Where two wrist modules of a robot arm join, six countersunk M3 screws sit in a ring round the joint. They need a cover that keeps dirt out of their heads and comes off without tools.

- The screws lie in a seat 76 mm in diameter and 9 mm wide, at one end of a link that is 79 or 80 mm across.
- The cover has to pass over the link to reach its seat.
- It should come roughly level with the link and be soft to the touch.
- In most places the next housing turns only 0.5 mm from the seat's open end, so the cover must not creep sideways.
- It carries no load, and is wiped clean.
- Each robot has four such places: 200 pieces a year.

With no load and a need to come off by hand, an elastic ring that holds by its own tension is enough. Silicone stretches readily and stands wiping. The section is constant, so the rings are simply cut from extruded tube, with no mould for 200 a year.

The free bore is 72 mm, a stretch of 5.6% on the 76 mm seat. The bore of extruded silicone tube this large commonly varies by about 2 mm either way, and even at 74 mm the band stretches by 2.7%. A free bore of 74.4 mm would stretch by only 2%, and a tube that came at 76.4 mm would lie loose. To pass over an 80 mm link the band stretches by 11%, and by 14% if its bore comes at 70 mm, both easy by hand.

It is cut 9 mm wide to fill the seat. The shoulder stops it on the side away from the turning housing; toward the housing only its own grip holds it.

The free outside diameter is 77.6 mm, a wall of 2.8 mm. Stretched on, the band stands about 0.7 mm above an 80 mm link and 1.2 mm above a 79 mm one, a soft edge that fingers can find when it has to come off.

The model, in build123d:

```python
"""Small band."""

from build123d import *

JOINT_GAP = 0.5  # between a housing's nose and the link that it turns
LEAD_IN = 0.5


class LARGE:
    """Module of J1 to J3. z runs toward the output, from the axis of the branch, which points along +x."""
    name = "Large"
    d, nose, tail = 116, 73, -61
    branch_d, branch = 115, 75
    band, neck = 11, 112  # width and seat of the band over the radial screws
    band_bore = 109.7  # before it is stretched on
    cap_bore, cap_pcd, cap_m = 94, 104, 3
    cap_edge, cap_high, cap_floor = 1.8, 4, 1.6
    room, mouth, rim_bore, rim = 107, 108, 97, 7  # bores of the barrel
    seat, ledge, pilot = 48, 12, 86  # ledge that carries the cartridge
    socket, pocket, window = 100, 96, (34, 26)  # bores of the branch and its cable window
    radial_m, radial_n, radial_l, radial_deep = 4, 8, 12, 7.5  # screws between modules
    gear_d, gear_t, gear_pcd, gear_m, gear_n, gear_l = 107, 7, 97, 4, 8, 20  # reducer's flange
    gear_front_d, gear_back = 88, 31  # reducer's body; its back is centred in the stator's bore of the carrier
    out_d, out_pcd, out_m, out_l = 76, 60, 5, 12  # reducer's output
    in_z, in_bore, in_pcd, in_m, in_l = 25, 29, 64, 3, 8  # reducer's input; its screws go in past the bonded rotor
    lip, lip_bore, lip_seal, dish, web = 7, 90, 104, 72, 5  # output flange
    carrier_t, carrier_d, carrier_back = 5, 84, -20
    hold_m, hold_l, dowel_d, dowel_l = 3, 10, 4, 12  # screws that close the cartridge, and its dowels
    stator_d, stator_bore, stack_z, stack, winding, rim_land = 80, 58, 13, 18, 5, 1.5
    rotor_bore, shaft_flange, shaft_t, journal = 40, 72, 3, 30
    bearing_d, bearing_w = 42, 7  # 6806
    wave_t, wave_n, wave_force = 0.4, 4, 30  # its wave spring: strip, waves, newtons as fitted
    brake_d, brake_l, brake_pcd, brake_m, brake_screw_l = 70, 15, 62, 3, 16
    encoder_d, tube_d, tube_bore, tube_pitch, nut_af, nut_t = 44, 20, 17, 1, 24, 4  # cable tube and its lock nut
    shaft_bore, tube_bearing_d, tube_bearing_w = 23, 25, 4  # 2520
    board_d, board_bore, notch, grommet_bore = 88, 15, 37, 12  # the grommet passes an XT30 plug, 11.6 across its corners
    plug_at, plug_pitch, motor_pitch, data_beside = (27, 7), 5, 3.5, 9  # mouths of the plugs beside a notch
    wire, wire_r, lead_way = 2.6, 45.5, 10  # bus wires of 1.5 mm2, where they pass the motor, and the notch in the ledge
    rated, peak = 112, 150  # N m: the motor's 1.6 N m at 70% through the gear


class SMALL:
    """Module of J4 to J6, laid out as the large one."""
    name = "Small"
    d, nose, tail = 80, 51.5, -46
    branch_d, branch = 79, 50
    band, neck = 9, 76
    band_bore, band_d = 72, 77.6  # before it is stretched on; it still grips if the tube's bore comes 2 over
    cap_bore, cap_pcd, cap_m = 64, 72, 2.5
    cap_edge, cap_high, cap_floor = 1.6, 3.5, 1.4
    room, mouth, rim_bore, rim = 72, 73, 65, 6
    seat, ledge, pilot = 34, 8, 56
    socket, pocket, window = 68, 64, (24, 20)
    radial_m, radial_n, radial_l, radial_deep = 3, 6, 10, 7
    gear_d, gear_t, gear_pcd, gear_m, gear_n, gear_l = 72, 5, 64, 3, 6, 16
    gear_front_d, gear_back = 56, 24
    out_d, out_pcd, out_m, out_l = 45, 34, 3, 8
    in_z, in_bore, in_pcd, in_m, in_l = 19, 14, 39, 2.5, 6
    lip, lip_bore, lip_seal, dish, web = 5.5, 58, 69, 44, 3.5
    carrier_t, carrier_d, carrier_back = 4, 54, -10
    hold_m, hold_l, dowel_d, dowel_l = 2.5, 8, 3, 10
    stator_d, stator_bore, stack_z, stack, winding, rim_land = 50, 35, 9, 8, 4, 1.2
    rotor_bore, shaft_flange, shaft_t, journal = 26, 44, 2.5, 20
    bearing_d, bearing_w = 27, 4  # 6704
    wave_t, wave_n, wave_force = 0.35, 3, 27
    brake_d, brake_l, brake_pcd, brake_m, brake_screw_l = 50, 12, 43, 2.5, 12
    encoder_d, tube_d, tube_bore, tube_pitch, nut_af, nut_t = 30, 10, 7, 0.75, 14, 3
    shaft_bore, tube_bearing_d, tube_bearing_w = 13, 15, 4  # 6700
    board_d, board_bore, notch, grommet_bore = 64, 10, 27.5, 7  # grommet and tube pass the data plug, 6.4 across its corners, and then the ferrules
    plug_at, plug_pitch, motor_pitch, data_beside = (20, 5), 2, 2, 5
    wire, wire_r, lead_way = 1.6, 31, 8  # 0.5 mm2
    rated, peak = 13, 28  # the motor's 0.25 N m at 52%


SHAFT_STEP = 1  # on the diameter, from journal to brake seat to encoder seat
POST_L = 5
BOARD_POST_L = 7
PCB = 1.6
RING_T = 3.7
RING_GAP = 0.5
CAP_CORD = 1.5
CAP_WALL = 3.2
for j in (LARGE, SMALL):
    j.face = j.nose + JOINT_GAP  # where the next link begins
    j.spigot_end = j.face + j.band - LEAD_IN
    j.radial_z = j.face + (j.band - LEAD_IN) / 2
    j.gear_z = j.seat + j.carrier_t
    j.out_z = j.face + LEAD_IN
    j.dish_z = j.out_z + j.web
    j.stack_back = j.stack_z - j.stack
    j.wall_z = j.stack_back - j.winding - 1  # inside of the carrier's back wall
    j.brake_back = j.carrier_back - j.brake_l
    j.reader_z = j.brake_back - POST_L
    j.hub_z = j.carrier_back - 0.5  # where the shaft's flat begins
    j.shaft_end = j.reader_z + RING_GAP
    j.tube_end = j.reader_z - PCB - RING_GAP - RING_T
    j.tube_front = j.dish_z + j.nut_t + 0.5
    j.ring_seat = j.journal - 2 * SHAFT_STEP
    j.board_z = j.reader_z - PCB - BOARD_POST_L
    j.cap_inside = j.rim_bore - 2 * CAP_WALL
    j.cap_seal = j.rim_bore - 2 * CAP_CORD
    j.offset = j.branch + j.face  # from one module's branch axis to the next module's axis


def chamfered(outline):
    """The points (radius, z) of an outline whose corners are (diameter, z), with a chamfer as a third number."""
    corners = [Vector(c[0] / 2, c[1]) for c in outline]
    points = []
    for k, corner in enumerate(corners):
        if len(outline[k]) == 2:
            points.append(corner)
        else:
            points += [corner + (other - corner).normalized() * outline[k][2] for other in (corners[k - 1], corners[(k + 1) % len(corners)])]
    return points


def half_section(outline):
    """The sketch that a turned piece is revolved from."""
    with BuildSketch() as section:
        with BuildLine():
            Polyline(*chamfered(outline), close=True)
        make_face()
    return Plane.XZ * section.sketch


def ring_section(outer, inner, z0, z1):
    return half_section([(inner, z0), (outer, z0), (outer, z1), (inner, z1)])


j = SMALL

with BuildPart() as part:
    revolve(ring_section(j.band_d, j.band_bore, 0, j.band), Axis.Z)

result = part.part
```
